- Drives a spindle at 90° in an air grinder's head: 25,500 rpm, clockwise seen from behind, 0.31 N·m at stall.
- Distances run back along the pinion's axis from the point where the two axes cross.
- Mating gear: 14 teeth, module 1.5 at the heel, 4 mm face, 23° pressure angle, 30° right-hand spiral on a 10 mm arc. The ratio is 14:11, with 0.15 mm backlash.
- Bearing 10 × 22 × 6 from 14.5 to 20.5, with a 0.3 mm shim in front of it. The bore ahead is 19.5 mm.
- Coupling: a hexagon socket, 8 mm across flats, from 21.5 to 30.5; the pinion must slide in it.
- The rotor's nose starts at 33, with a 4 mm bore 5 mm deep that can carry the pinion's far end.
- Greased. The shop can mill gear teeth but not generate or lap them.
- 5,000 a year.

Eleven teeth at module 1.5 give a tip diameter of 18.6 mm, which clears the 19.5 mm bore and passes the bearing's 22 mm seat. At stall the teeth carry 0.31 N·m / 7.0 mm = 45 N.

The spiral is left-handed to match the gear. In this direction of rotation its thrust pushes the pinion back onto its bearing.

The pinion is 16MnCr5. Its teeth are milled, case-hardened and smoothed. They are crowned, which allows for small errors of alignment that lapping would otherwise take up.

Behind the teeth come a 10 mm journal, pressed into the bearing, and a hexagon 7.88 mm across flats and 9 mm long, which slides in the socket with 0.12 mm play. Last is a ground tail of 3.99 mm, 7.5 mm long. Four millimetres of it sit in the rotor's nose, so the shaft is held at two places.

The part in CadQuery (millimetres):

```python
"""Pinion. z = 0 is its back face, on the shim, 14.2 mm behind the point where the axes cross; z runs forward to that point."""

from math import acos, asin, atan2, cos, degrees, hypot, pi, radians, sin, sqrt, tan
import cadquery as cq


def polar(r, angle):
    return r * cos(radians(angle)), r * sin(radians(angle))


def point(d):
    """Length of a twist drill's point."""
    return d / 2 / tan(radians(59))


PINION_BEARING = (10, 22, 6)  # bore, outside, width
SEAT = 0.006  # a journal is this much over its bearing's bore
SHIM_T = 0.3
PINION_X = 14.5  # shoulder for the pinion's bearing
PINION_TEETH, GEAR_TEETH, MODULE, FACE = 11, 14, 1.5, 4
PRESSURE_ANGLE, BACKLASH, CROWNING = 23, 0.15, 0.01  # along the pitch circle
SPIRAL_ANGLE, SPIRAL_R, HAND = 30, 10, -1  # each tooth follows an arc
ADDENDUM = 0.9  # modules
TOOTH_DEPTH, ROOT_ROUND = 1.85, 0.55  # modules; height of the round root
CONE = MODULE / 2 * hypot(PINION_TEETH, GEAR_TEETH)
MID_CONE = CONE - FACE / 2
PITCH_CONE = asin(MODULE * PINION_TEETH / 2 / CONE)
ROOT, TIP = (ADDENDUM - TOOTH_DEPTH) * MODULE, ADDENDUM * MODULE
PINION_MOUNT = PINION_X - SHIM_T
DRIVE_HEX, DRIVE_HEX_L, DRIVE_HEX_PLAY = 8, 9, 0.12  # the pinion's shank slides in the coupling
TAIL_D = 4
TAIL_L = 7.5
TAIL_PLAY = 0.01


def on_cone(height, share=1.0, turn=0.0):
    """A point of a bevel gear, from its apex: height over the pitch line at the heel, at a share of the cone's length."""
    x, y = polar(CONE * sin(PITCH_CONE) + height * cos(PITCH_CONE), turn)
    return cq.Vector(x, y, height * sin(PITCH_CONE) - CONE * cos(PITCH_CONE)) * share


def spiral(reach):
    """Angle of the tooth's arc on the unrolled pitch cone, at that distance from the apex."""
    centre = sqrt(MID_CONE**2 + SPIRAL_R**2 - 2 * MID_CONE * SPIRAL_R * sin(radians(SPIRAL_ANGLE)))
    return acos((reach**2 + centre**2 - SPIRAL_R**2) / (2 * reach * centre))


def involute(angle):
    """Turn of a spherical involute at that cone angle."""
    base = asin(sin(PITCH_CONE) * cos(radians(PRESSURE_ANGLE)))
    roll = acos(min(cos(angle) / cos(base), 1))
    return roll / sin(base) - atan2(tan(roll), sin(base))


def in_gap(height, share, side):
    """A point of a tooth gap: side 0 is its middle, 1 and -1 are its flanks, which are crowned spherical involutes."""
    reach = share * hypot(CONE, height)
    play = BACKLASH / 2 + 2 * CROWNING * (2 * (reach - MID_CONE) / FACE) ** 2
    flank = (pi / 2 + play / MODULE) / PINION_TEETH + involute(PITCH_CONE + atan2(height, CONE)) - involute(PITCH_CONE)
    turn = HAND * (spiral(reach) - spiral(MID_CONE)) / sin(PITCH_CONE) + side * flank
    return on_cone(height, share, degrees(turn))


def tooth_gap():
    heights = [ROOT + ROOT_ROUND + (TIP - ROOT - 0.3) * k / 6 for k in range(7)]
    sections = []
    for k in range(5):
        share = 1.03 - (FACE / CONE + 0.12) * k / 4
        left = [in_gap(h, share, 1) for h in heights]
        right = [in_gap(h, share, -1) for h in heights]
        sections.append(cq.Wire.assembleEdges([
            cq.Edge.makeThreePointArc(right[0], in_gap(ROOT, share, 0), left[0]),
            cq.Edge.makeSpline(left),
            cq.Edge.makeLine(left[-1], right[-1]),
            cq.Edge.makeSpline(right[::-1]),
        ]))
    return cq.Solid.makeLoft(sections)


# Outline of the blank round the teeth: heel root, heel tip, toe tip
PINION_RIM = [
    (round(2 * p.x, 2) / 2, round(p.z + PINION_MOUNT, 2))
    for p in (on_cone(ROOT), on_cone(TIP), on_cone(TIP, 1 - FACE / CONE))
]
JOURNAL_L = PINION_BEARING[2] + SHIM_T
JOURNAL_R = (PINION_BEARING[0] + SEAT) / 2
SHANK_R = JOURNAL_R - 0.3
TAIL_R = (TAIL_D - TAIL_PLAY) / 2
HEX_Z = -JOURNAL_L - DRIVE_HEX_L
TAIL_Z = HEX_Z - TAIL_L
TOE_R, TOE_Z = PINION_RIM[-1]

blank = (
    cq.Workplane("XZ")
    .polyline([
        (0, TAIL_Z),
        (TAIL_R - 0.5, TAIL_Z),
        (TAIL_R, TAIL_Z + 0.5),
        (TAIL_R, HEX_Z),
        (SHANK_R - 0.9, HEX_Z),
        (SHANK_R, HEX_Z + 0.9),
        (SHANK_R, -JOURNAL_L),
        (JOURNAL_R, -JOURNAL_L + 0.3),
        (JOURNAL_R, 0),
        (PINION_RIM[0][0], 0),
        *PINION_RIM,
        (TOE_R - 0.3, TOE_Z),
        (0, TOE_Z - point(2 * TOE_R - 0.6)),
    ])
    .close()
    .revolve(360, (0, 0, 0), (0, 1, 0))
)

gap = tooth_gap()
gaps = (
    cq.Workplane("XY", origin=(0, 0, PINION_MOUNT))
    .polarArray(0, 0, 360, PINION_TEETH)
    .eachpoint(lambda loc: gap.moved(loc), True)
)

# a hexagon with its corners on X
flats = (
    cq.Workplane("XY", origin=(0, 0, HEX_Z))
    .circle(DRIVE_HEX)
    .polygon(6, (DRIVE_HEX - DRIVE_HEX_PLAY) / cos(radians(30)))
    .extrude(DRIVE_HEX_L)
)

result = blank.cut(gaps).cut(flats)
```
